Background: a battery box has a fixed cover over its switch board and a sliding lid over its cells. This is the fixed cover. Origin: middle of the box's underside, z up.

Requirements:
- Sits on the tray's rim at z = 15 and continues its 49 x 77 mm outline, from the end at y = -38.5 to the lid's edge at y = -20.4. Top face at z = 20.
- Two 2 x 10 mm thread-forming screws come from below at (±18.3, -25.5), with their heads seated at z = 6. The cover must clamp the board, whose top is at z = 9.
- A switch knob, 5.2 mm square, slides 3 mm along x about (-10, -32.5). Its flange, 7.6 mm wide, must stay inside.
- A lamp of 5 x 2 mm shows at (4.5, -31.5), its top at z = 19.9.
- The lid's tongue, 4.4 mm wide, slides in under the top at x = 0. Its barb is 0.6 mm high with its rear foot at y = -27.6, and must snap in and release by hand.
- 20,000 a year.

I make this a shell in ABS, injection moulded, with a 1.5 mm top and no wall toward the lid, so the tongue can slide in.

Two bosses, 4.4 mm across at the root, hang 9.5 mm from the top to the board. The screws bite 7 mm into them and clamp the board between cover and tray, so it needs no fixings of its own.

The knob's opening is 9 x 6 mm: its own size, plus the 3 mm of travel, plus 0.4 mm all round. The flange overlaps it by 0.8 mm on each long side and can't come out. The lamp's window has 0.2 mm all round.

For the lid's barb I sink a recess 0.6 mm into the underside, with a 45 degree face that lets a firm pull cam the tongue out. It leaves 0.9 mm of top above it. All openings and bosses lie along z, so two mould plates form the piece.

CAD program (OpenSCAD, mm):

```openscad
// Switch cover.

$fn = 96;

WALL = 1.5;
EDGE = 0.5;
DRAFT = 0.5;
INSIDE_ROUND = 0.7;
SCREW_PILOT = 1.6;
SCREW_BOSS = 4.4;
LEAD_IN = 0.3;
BOARD_THICK = 1.6;
BOX_HALF_X = 24.5;
BOX_HALF_Y = 38.5;
TRAY_HEIGHT = 15;
BOX_HEIGHT = 20;
TRAY_DRAFT = 1;
BOX_ROUND = 1;
LID_SEAM = -20.5;
SEAM = 0.1;
LID_CHAMFER = 0.25;
BOX_SCREWS = [[-18.3, -25.5], [18.3, -25.5]];
EAR_PLAY = 0.15;
LID_TONGUE = [4.4, 1.2];  // width and thickness
LID_BARB_Y = -27.6;
LID_BARB = 0.6;
LID_RAMPS = [45, 25];  // the ramps open and shut it
SWITCH_BOARD_Z = 7.4;
SWITCH_BOARD_TOP = SWITCH_BOARD_Z + BOARD_THICK;
SWITCH_AT = [-10, -32.5];
SWITCH_TRAVEL = 3;
KNOB = 5.2;
KNOB_PLAY = 0.4;
LAMP_AT = [4.5, -31.5];
LAMP = [5, 2, 7];
LID_CEILING = BOX_HEIGHT - WALL;
eps = 0.01;

// A rounded rectangular opening between z0 and z1, cut past both ends.
module pocket(at, size, z0, z1, r) {
    translate([at[0], at[1], z0 - eps])
        linear_extrude(z1 - z0 + 2 * eps)
            offset(r = r)
                square([size[0] - 2 * r, size[1] - 2 * r], center = true);
}

// A drafted round post from z0 to z1; its wide end runs on by eps.
module post(x, y, d, z0, z1) {
    length = abs(z1 - z0);
    translate([x, y, z0])
        rotate([z1 > z0 ? 0 : 180, 0, 0])
            translate([0, 0, -eps])
                cylinder(h = length + eps,
                         r1 = d / 2 + eps * tan(DRAFT),
                         r2 = d / 2 - length * tan(DRAFT));
}

module ball(r) {
    rotate_extrude()
        intersection() {
            circle(r);
            translate([0, -r]) square([r, 2 * r]);
        }
}

// One corner of the box's top: drafted, chamfered below and rounded above.
module box_corner() {
    arc_z = BOX_HEIGHT - EDGE;
    arc_x = BOX_ROUND - (arc_z - TRAY_HEIGHT) * tan(TRAY_DRAFT) - EDGE / cos(TRAY_DRAFT);
    steps = 24;
    rotate_extrude()
        polygon(concat(
            [[0, TRAY_HEIGHT],
             [BOX_ROUND - LID_CHAMFER, TRAY_HEIGHT],
             [BOX_ROUND - LID_CHAMFER * sin(TRAY_DRAFT), TRAY_HEIGHT + LID_CHAMFER * cos(TRAY_DRAFT)]],
            [for (i = [0 : steps])
                let (a = TRAY_DRAFT + (90 - TRAY_DRAFT) * i / steps)
                [arc_x + EDGE * cos(a), arc_z + EDGE * sin(a)]],
            [[0, BOX_HEIGHT]]));
}

// The drafted room under the top, with round inside corners.
module box_room() {
    hull()
        for (z = [TRAY_HEIGHT - 1, LID_CEILING - INSIDE_ROUND]) {
            inset = WALL + (z - TRAY_HEIGHT) * tan(TRAY_DRAFT) + INSIDE_ROUND / cos(TRAY_DRAFT);
            for (sx = [-1, 1], sy = [-1, 1])
                translate([sx * (BOX_HALF_X - inset), sy * (BOX_HALF_Y - inset), z])
                    ball(INSIDE_ROUND);
        }
}

// The part of the battery box's top that lies between y0 and y1.
module box_top(y0, y1) {
    intersection() {
        difference() {
            hull()
                for (sx = [-1, 1], sy = [-1, 1])
                    translate([sx * (BOX_HALF_X - BOX_ROUND), sy * (BOX_HALF_Y - BOX_ROUND), 0])
                        box_corner();
            box_room();
        }
        translate([-BOX_HALF_X - 1, y0, 0])
            cube([2 * BOX_HALF_X + 2, y1 - y0, BOX_HEIGHT + 1]);
    }
}

// Recess for the lid's barb
module barb_recess() {
    crest = LID_BARB_Y - LID_BARB / tan(LID_RAMPS[0]);
    high = LID_CEILING + LID_BARB;
    drop = LID_BARB + LEAD_IN;
    tip = crest - LEAD_IN - drop / tan(LID_RAMPS[1]);
    rotate([90, 0, 90])
        linear_extrude(LID_TONGUE[0] + 2 * EAR_PLAY, center = true)
            polygon([
                [LID_BARB_Y, LID_CEILING - eps],
                [LID_BARB_Y, LID_CEILING],
                [crest, high],
                [tip + LEAD_IN, high],
                [tip, LID_CEILING],
                [tip, LID_CEILING - eps]
            ]);
}

difference() {
    union() {
        difference() {
            box_top(-BOX_HALF_Y - 1, LID_SEAM - SEAM);
            pocket(SWITCH_AT,
                   [KNOB + SWITCH_TRAVEL + 2 * KNOB_PLAY, KNOB + 2 * KNOB_PLAY],
                   LID_CEILING, BOX_HEIGHT, EDGE);
            pocket(LAMP_AT, [LAMP[0] + 0.4, LAMP[1] + 0.4],
                   LID_CEILING, BOX_HEIGHT, EDGE);
            barb_recess();
        }
        // Bosses that clamp the switch board
        for (p = BOX_SCREWS)
            post(p[0], p[1], SCREW_BOSS, LID_CEILING, SWITCH_BOARD_TOP);
    }
    for (p = BOX_SCREWS)
        post(p[0], p[1], SCREW_PILOT, SWITCH_BOARD_TOP, LID_CEILING - 1);
}
```
